Between a forklift's drive bay and its right battery stands this upright frame, which carries half of a 70 kg deck and camera column and gives the covers something to screw to. With x from the centreline, y from the truck's rear and z from the ground, it stands on a shelf at z 370 and the deck lies at z 1,172; rear covers seat at y 14, and front covers at y 548 up to z 900, from where they lean back to y 376 at the top. The drive unit needs the room up to x 382, and the battery starts at x 478. A 7 kg valve block hangs on its inner side from two M8 screws at y 342, z 748 and z 832, an electrical panel joins it at y 505, z 560 and z 850, and four cable bundles cross to the battery side; 150 are made a year.

The room is 96 mm deep and four neighbours want a flat seat, so a folded tray fits best: one 6 mm S235 sheet, laser-cut and bent, with no welding.

The web stands at x 390. Flanges at the back, top, front and foot turn outward to x 470, which leaves 8 mm to the battery and a smooth inner side for the drive unit. The leaning front edge stays plain, because the covers bridge it.

Cover and deck screws go into M6 threads tapped straight into the flanges. At 6 mm these have one diameter of thread, enough for covers. They stand in two rows, at x 417 for the middle covers and x 452 for the battery's hood, so either comes off alone.

Four 70 mm holes in the web, lined with grommets, pass the cables. The foot is held by two M10 screws, reached from the battery side.

The model, in CadQuery:

```python
"""Right tower."""

import math

import cadquery as cq

CLEAR = {3: 3.4, 4: 4.5, 5: 5.5, 6: 6.6, 8: 9, 10: 11, 12: 13.5, 16: 17.5}
body_y = 570
wall_t = 20
bulkhead_y = body_y - wall_t
leg_z = 370
skin_t = 2
skin_back = 12
top_z = 1180
skin_front = bulkhead_y - skin_t
shoulder_z = 900
deck_t = 8
deck_y = 376
deck_z = top_z - deck_t
tower_x, tower_t, tower_flange = 390, 6, 68
loom_at, link_at, lead_at, charge_at = (430, 640), (415, 922), (150, 890), (95, 600)  # cable ways in the tower's webs
skin_screw_x, hood_screw_x = 417, 452
door_screws, hood_screws, front_screws, top_screws = (700, 1140), (805, 1135), (560, 850), (60, 330)
foot_screws = (100, 460)
loom_hole = 70
panel_screws = [(505, z) for z in (560, 850)]
manifold_y = 370
manifold_z = 790
manifold_screws = [(-28, -42), (-28, 42)]

tower_back = skin_back + skin_t
edge = 2 * tower_t
y0, y1, z0, z1, y2 = tower_back + edge, skin_front - edge, leg_z + edge, deck_z - edge, deck_y - 8


def flange(a, b):
    """A bend and its flange along the web's edge a to b, with the web on the left of the edge."""
    start, end = cq.Vector(tower_x, *a), cq.Vector(tower_x, *b)
    along = end - start
    s = math.sqrt(0.5)
    return (
        cq.Workplane(cq.Plane(origin=start, xDir=(1, 0, 0), normal=along))
        .moveTo(0, 0)
        .lineTo(tower_t, 0)
        .threePointArc((edge - tower_t * s, tower_t * s), (edge, tower_t))
        .lineTo(edge + tower_flange, tower_t)
        .lineTo(edge + tower_flange, edge)
        .lineTo(edge, edge)
        .threePointArc((edge - edge * s, edge * s), (0, 0))
        .close()
        .extrude(along.Length)
    )


def hole(d, points, plane, origin, depth):
    return cq.Workplane(plane, origin=origin).pushPoints(points).circle(d / 2).extrude(depth)


web = (tower_x, 0, 0)
side = (
    cq.Workplane("YZ", origin=web)
    .polyline([(y0, z0), (y1, z0), (y1, shoulder_z - 5), (y2, z1), (y0, z1)])
    .close()
    .extrude(tower_t)
)
for a, b in (((y0, z1), (y0, z0)), ((y2, z1), (y0, z1)), ((y1, z0), (y1, shoulder_z - 5)), ((y0, z0), (y1, z0))):
    side = side.union(flange(a, b))

back_spots = [(skin_screw_x, z) for z in door_screws] + [(hood_screw_x, z) for z in hood_screws]
front_spots = [(x, z) for x in (skin_screw_x, hood_screw_x) for z in front_screws]
top_spots = [(x, y) for x in (skin_screw_x, hood_screw_x) for y in top_screws]
foot_spots = [(hood_screw_x, y) for y in foot_screws]
manifold_spots = [(manifold_y + y, manifold_z + z) for y, z in manifold_screws]

result = (
    side
    .cut(hole(loom_hole, [loom_at, link_at, lead_at, charge_at], "YZ", web, tower_t))
    .cut(hole(CLEAR[6], panel_screws, "YZ", web, tower_t))
    .cut(hole(6, back_spots, "XZ", (0, tower_back, 0), -tower_t))
    .cut(hole(6, front_spots, "XZ", (0, skin_front, 0), tower_t))
    .cut(hole(6, top_spots, "XY", (0, 0, deck_z), -tower_t))
    .cut(hole(CLEAR[10], foot_spots, "XY", (0, 0, leg_z), tower_t))
    .cut(hole(CLEAR[8], manifold_spots, "YZ", web, tower_t))
)
```
